Design the first reduction gear of a small robot's wheel drive, running at up to 1,350 rpm on a fixed 3 mm steel pin in a closed case. Heights are from the lower thrust face, and the upper one lies at 12.9 mm; both are 6.6 mm across. An acetal motor pinion, module 0.5 with 16 teeth, stands 20 mm away from -0.3 to 5.7 mm and must be reduced 4:1. The gear then drives an acetal wheel, module 0.6 with 64 teeth, 24 mm away and 75° round from the motor, from 6.0 to 12.0 mm, again at 4:1. Peak torque on the gear is 0.092 N·m. We need 60,000 a year.

Two 4:1 meshes on one pin call for a 64-tooth wheel of module 0.5 and a 16-tooth pinion of module 0.6 in a single piece. I mould it in PA6, since nylon runs well against the acetal gears on both sides.

The pinion sees 0.092 N·m / 4.8 mm = 19 N. Over the 6 mm of face that meshes, that is about 18 MPa at the tooth root, which nylon carries. The wheel is 5 mm wide, and each tooth is 0.1 module thin for backlash.

A solid wheel would sink and lose its roundness, so it is cored to a 2.4 mm web with 1.8 mm under the teeth. The bore is 3.15 mm at its narrowest, in the middle, and opens toward both ends because two core pins form it. A 0.5 mm collar above the pinion takes the thrust, which leaves 0.2 mm of play at each end. The gate sits on a small pad beside the hub, clear of the running faces.

CAD program (CadQuery, mm):

```python
"""First gear. Its lower end is at z = 0, which lies 0.2 above the lower thrust face when the play is shared equally."""

import math
import cadquery as cq

DRAFT = 0.6
STAGES = [(0.5, 16, 64), (0.6, 16, 64), (0.8, 16, 65)]  # module, pinion, wheel: 65 to 1
GEAR_PIN = 3


def step(point, length, angle):
    return point[0] + length * math.cos(math.radians(angle)), point[1] + length * math.sin(math.radians(angle))


def slope(length, angle=DRAFT):
    return abs(length) * math.tan(math.radians(angle))


def turned(points):
    """A profile of (radius, z) revolved about z."""
    return cq.Workplane("XZ").polyline(points).close().revolve(360, (0, 0), (0, 1))


def peg(d, root, tip, draft=DRAFT):
    """A drafted round post or pocket, d across at its tip."""
    return turned([(0, root), (d / 2 + slope(tip - root, draft), root), (d / 2, tip), (0, tip)])


def teeth(module, count, z):
    """An involute spur gear's outline with a tooth on +x; each tooth is 0.1 module thin for backlash."""
    pitch, pressure = module * count / 2, math.radians(20)
    base, tip, root = pitch * math.cos(pressure), pitch + module, pitch - 1.25 * module
    involute = lambda a: math.tan(a) - a
    half = lambda r: math.degrees((math.pi / 2 - 0.1) / count + involute(pressure) - involute(math.acos(min(base / r, 1))))
    low = max(base, root)
    at = lambda r, way, turn: step((0, 0), r, turn + way * half(r))
    outline = cq.Workplane("XY", origin=(0, 0, z)).moveTo(*at(root, -1, 0))
    for i in range(count):
        turn = 360 * i / count
        if low > root:
            outline = outline.lineTo(*at(low, -1, turn))
        outline = (
            outline.threePointArc(at((low + tip) / 2, -1, turn), at(tip, -1, turn))
            .lineTo(*at(tip, 1, turn))
            .threePointArc(at((low + tip) / 2, 1, turn), at(low, 1, turn))
        )
        if low > root:
            outline = outline.lineTo(*at(root, 1, turn))
        outline = outline.threePointArc(
            step((0, 0), root, turn + 180 / count), at(root, -1, turn + 360 / count)
        )
    return outline.close()


def waisted(d, low, high):
    """A bore that two core pins form; it is narrowest where they meet."""
    wide = d / 2 + slope((high - low) / 2)
    return turned([(0, low), (wide, low), (d / 2, (low + high) / 2), (wide, high), (0, high)])


GATE_PAD_R, GATE_PAD_D = 4.8, 3  # beside the hub, where nothing runs past the gate's vestige


def cluster(stage, wheel_w, pinion_w, hub):
    """A stage's wheel and the next stage's pinion in one piece, cored to a web."""
    module, _, count = STAGES[stage]
    rim = module * (count / 2 - 1.25) - 1.8
    return (
        teeth(module, count, 0).extrude(wheel_w)
        .union(teeth(*STAGES[stage + 1][:2], wheel_w).extrude(pinion_w))
        .union(cq.Workplane("XY", origin=(0, 0, wheel_w)).circle(6.4 / 2).extrude(pinion_w + hub))
        .cut(turned([(3.6, 0), (rim, 0), (rim - 0.1, wheel_w - 2.4), (3.7, wheel_w - 2.4)]))
        .union(peg(GATE_PAD_D, wheel_w - 1, 0).translate((0, GATE_PAD_R, 0)))
        .cut(waisted(GEAR_PIN + 0.15, 0, wheel_w + pinion_w + hub))
    )


FIRST_WIDTHS = (5, 7, 0.5)

result = cluster(0, *FIRST_WIDTHS)
```
